- Fixed journal for suspension arms and dampers on an outdoor vehicle.
- It sits between two 4 mm steel lugs, welded 72.2 mm apart, with 8.4 mm holes in line. An M8 screw runs through lugs and journal and, at 18 N m, draws the lugs in to 72 mm and clamps them together.
- Depending on its place, it carries either two polymer bushes near its ends or a damper's anodised aluminium eye, 24 mm wide, on its middle. Both have bores of 12.05 mm and slide on from one end.
- The motion is a slow swing of a few degrees, thousands of times a day, without grease.
- Worst load: 4.5 kN from the damper's eye, across the screw.
- Rain, salt and grit reach it.
- 1,000 a year.

Between lugs and bores, the outline is nearly given: a tube 72 mm long, 11.97 mm outside for 0.08 mm of play, with an 8.2 mm bore for the M8 screw. What remains to choose is a material that survives the damper.

Taken as a beam on free ends, 4.5 kN over a 24 mm eye gives 68 N m in the middle. The tube's section modulus is 131 mm³, so the stress is about 520 MPa. Fully clamped ends would lower that to about 300 MPa, but soft stainless yields at about 210 MPa and would still stay bent. Type 420 is hardened to 48 HRC, which carries the load with a wide margin, resists wear under the anodised eye, and needs no coating that would rub off, though salt will stain it in time.

It is turned from bar, hardened in oil, and ground outside afterwards, because hardening distorts it. A 0.3 mm chamfer at each end leads it into the bushes.

The part in build123d (millimetres):

```python
"""Frame sleeve."""

from functools import cache
from build123d import *

PIN_D = 12
PIN_PLAY = 0.03
SLEEVE_BORE = 8.2
SLEEVE_CHAMFER = 0.3
LUG_GAP = 72
UP = (Align.CENTER, Align.CENTER, Align.MIN)


def mouths(part, diameter, axis):
    """The round edges of that diameter at the two ends of a piece, for lead-in chamfers."""
    rims = part.edges().filter_by(GeomType.CIRCLE).filter_by(lambda edge: abs(2 * edge.radius - diameter) < 0.001).group_by(axis)
    return rims[0] + rims[-1]


def sleeve(bore, outside, length):
    with BuildPart() as ring:
        Cylinder(outside / 2, length, align=UP)
        Cylinder(bore / 2, length, align=UP, mode=Mode.SUBTRACT)
    return ring.part


def pivot_sleeve(length):
    with BuildPart() as pivot:
        add(sleeve(SLEEVE_BORE, PIN_D - PIN_PLAY, length))
        chamfer(mouths(pivot.part, PIN_D - PIN_PLAY, Axis.Z), SLEEVE_CHAMFER)
    return pivot.part


@cache
def make_frame_sleeve():
    return pivot_sleeve(LUG_GAP)


result = make_frame_sleeve()
```
